Between the copper and the iron of a 460 V servo motor, fed by a drive with a 650 V bus, each stator slot needs insulation that lasts at winding temperatures up to 140 °C. The slot is 25 mm long and widens from 3.75 mm at radius 21, under the tooth tips, to 7.45 mm at its floor at radius 31.5, where the corners have a 1 mm radius; 175 enamelled wires of 0.4 mm, 27 mm² in all, go in through the slot's opening towards the shaft, and a separate piece closes that side afterwards. With eighteen slots in a motor, 27,000 are used a year.

The insulation has to be thin, because it takes room from the copper, and tough, because wires are dragged over it. A polyester laminate of film between resin-filled fleeces, 0.25 thick and good for 155 °C, gives both and soaks up the varnish. It is cut on a steel-rule die and folded hot.

The liner is a U that follows the slot's floor and both walls, with its outer corners at the slot's own 1 mm radius so that it lies flat against the iron. Its legs run right up to the tooth tips at radius 21. The piece that closes the slot is a U too, and its legs reach 3 mm down between the liner and the wires. A shorter leg would take its shortfall off that lap, which is the path from the last wires round the liner's edge to the iron. The side towards the shaft stays open for the winding.

It is 30 long and stands 2.5 out of each end of the stack. The wires bend there over the sharp edge of the end sheets, and the overhang also lengthens the path from copper to iron.

CAD program (build123d, mm):

```python
"""Slot liner."""

from math import cos, radians, tan
from build123d import *

LAMINATION_T, LAMINATIONS = 0.5, 50
STACK_L = LAMINATION_T * LAMINATIONS
SLOTS = 18
SLOT_ANGLE = 360 / SLOTS
TOOTH_W = 3.6
SLOT_TOP = 21
SLOT_FLOOR = 31.5
SLOT_R = 1
FILM_T = 0.25
LINER_CUFF = 2.5
LINER_L = STACK_L + 2 * LINER_CUFF


def slot_corners(inset, top, end=None):
    """A slot along +x between parallel-sided teeth, from x = top to its floor or to x = end, drawn in by inset."""
    def half(x):
        return x * tan(radians(SLOT_ANGLE / 2)) - (TOOTH_W / 2 + inset) / cos(radians(SLOT_ANGLE / 2))
    floor = end or SLOT_FLOOR - inset
    return [(top, -half(top)), (floor, -half(floor)), (floor, half(floor)), (top, half(top))]


def slot_sketch(inset, top):
    with BuildSketch(mode=Mode.PRIVATE) as sketch:
        Polygon(*slot_corners(inset, top), align=None)
        fillet(sketch.vertices().group_by(Axis.X)[-1], SLOT_R - inset)
    return sketch.sketch


with BuildPart() as part:
    with BuildSketch():
        add(slot_sketch(0, SLOT_TOP))
        add(slot_sketch(FILM_T, SLOT_TOP - 1), mode=Mode.SUBTRACT)
    extrude(amount=LINER_L)

result = part.part
```
